This window closes the lower left side of a chamber in which water-filled bottles are fired, next to the door's lock.

1. The opening between two posts and two rails is 250 mm wide and 499 mm high.
2. A slot 8.2 mm wide and 9 mm deep runs all round. A rubber channel lines it and needs about 2 mm on each side of the window.
3. Steel connectors fill the slots at the two lower corners, for 22 mm along rail and post.
4. The window slides down the posts' slots from above.
5. With the current off, a 4 mm hexagon key must reach the lock 18 mm from the front post's face and 454 mm above the lower rail.
6. Pupils look through it. It meets spray, and 26 kPa for a moment if a bottle bursts.
7. 100 a year.

It must be clear and must not shatter, so the sheet is polycarbonate. With 2 mm of rubber on each side, an 8.2 mm slot leaves room for 4 mm.

A burst puts 0.026 × 250 × 499 = 3.2 kN on the window. It will bow and draw its edges inward, so they reach 8 mm into the 9 mm slot on all sides. That makes the sheet 266 x 515 mm. Whether the lap is enough is for a burst test to show.

At the lower corners the lap is cut away for 26 mm each way, 4 mm more than the connectors need. The sheet still fills the visible opening there. The notches end in 3 mm radii, which a router cuts easily and which don't start cracks as a sharp corner would.

The key measures 4.6 mm across its corners; a 7 mm hole lets it find the lock without scraping. Routing cuts outline and hole from flat sheet.

The part in build123d (millimetres):

```python
"""Lock pane. The origin is the middle of the opening; +x points to the front post, +y up."""

from build123d import *

PROFILE = 30
SPAN = 250
INNER = SPAN / 2
SUMP_Z = 78
DECK_Z = 325
MID_Z = 854
UPPER_Z = 1193
PANE_T = 4
WALL_LAP = 8
PANE_NOTCH = 26
NOTCH_R = 3
SUMP_H, SIDE_H, UPPER_H, BACK_H = (b - a - PROFILE for a, b in ((SUMP_Z, DECK_Z), (DECK_Z, MID_Z), (MID_Z, UPPER_Z), (DECK_Z, UPPER_Z)))
STRIKER_T = 6
STRIKER_Z = 766
TONGUE_GAP = 2
LOCK_Y = -107
LOCK_SIZE = (34, 26, 46)
STRIKER_TOP = STRIKER_Z + STRIKER_T / 2
LOCK_Z = STRIKER_TOP + TONGUE_GAP
UNLOCK_AT, UNLOCK_HOLE = (LOCK_Y, LOCK_Z + LOCK_SIZE[2] / 2), 7  # a 4 mm key through the left pane draws the bolt without current


def pane_plan(height):
    """For an opening of that height; the lower corners are notched for the connectors."""
    with BuildSketch() as plan:
        Rectangle(SPAN + 2 * WALL_LAP, height + 2 * WALL_LAP)
        with Locations((-INNER, -height / 2), (INNER, -height / 2)):
            Rectangle(2 * PANE_NOTCH, 2 * PANE_NOTCH, mode=Mode.SUBTRACT)
        Rectangle(SPAN, height)
        roots = [(s * x, y) for s in (-1, 1) for x, y in ((INNER - PANE_NOTCH, -height / 2), (INNER, PANE_NOTCH - height / 2))]
        fillet([plan.vertices().sort_by_distance(root)[0] for root in roots], NOTCH_R)
    return plan.sketch


height = SIDE_H
thickness = PANE_T
holes = [(-UNLOCK_AT[0], UNLOCK_AT[1] - (DECK_Z + MID_Z) / 2)]
d = UNLOCK_HOLE

with BuildPart() as pane:
    extrude(pane_plan(height), thickness / 2, both=True)
    if holes:
        with Locations(*holes):
            Hole(d / 2)

result = pane.part
```
